The left end of a switchgear house is closed by a removable panel 3 mm thick. Over that opening the frame needs a member that ties the front corner to the rear eave and backs the panel's top edge. Datum: the house's left front corner at ground level, x right, y back, z up.

- The panel's inner face is x 3; its top edge reaches z 2324.
- In front, the member meets a sheet flange at y 470 that ends at z 2330.
- At the rear it meets the level leg of an eave member at y 1928, whose top is z 2330.
- A wall post ends beneath it at z 2280, y 1573 to 1623, with a 5 mm leg at x 3 to 8.
- Three high-voltage cores pass down behind it as a bundle 82 mm across, centred at x 95, y 1880. Keep 15 mm away from them.
- Everything round it is welded steel. 40 a year.

Two faces matter: an upright one behind the panel and a level one at the height of the eave. A rolled angle has both, so this is a length of stock mild steel angle, 5 mm thick, sawn square to 1458 mm, welded in and painted with the house.

The upright leg is 50 mm. It hangs from z 2330 to 2280, so its lower edge lands on the post's 5 mm leg and can be welded to it in line.

The level leg is only 30 mm. The core bundle begins at x 54; this leg ends at x 33 and leaves 21 mm. An equal angle with 50 mm legs would leave 1 mm.

The part needs no holes. Each end butts against its neighbour, and the panel only leans on it.

CAD program (FreeCAD, mm):

```python
"""End rail, drawn along z from its front end.

The origin is the house's x 3, y 470, z 2330; here x points right, y down and z back.
"""

import FreeCAD as App
import Part
from FreeCAD import Vector

T = 3.04  # the house's 11 gauge sheet
DEPTH = 1981
SEAM_Y = 470
EAVE, EAVE_WALL = 50, 5  # angle under the roof
END_RAIL = 30

length = DEPTH - T - EAVE - SEAM_Y
legs = (END_RAIL, EAVE)
wall = EAVE_WALL

points = [(0, 0), (legs[0], 0), (legs[0], wall), (wall, wall), (wall, legs[1]), (0, legs[1])]
outline = Part.makePolygon([Vector(x, y, 0) for x, y in points + points[:1]])
angle = Part.Face(outline).extrude(Vector(0, 0, length))

result = angle
Part.show(result)
```
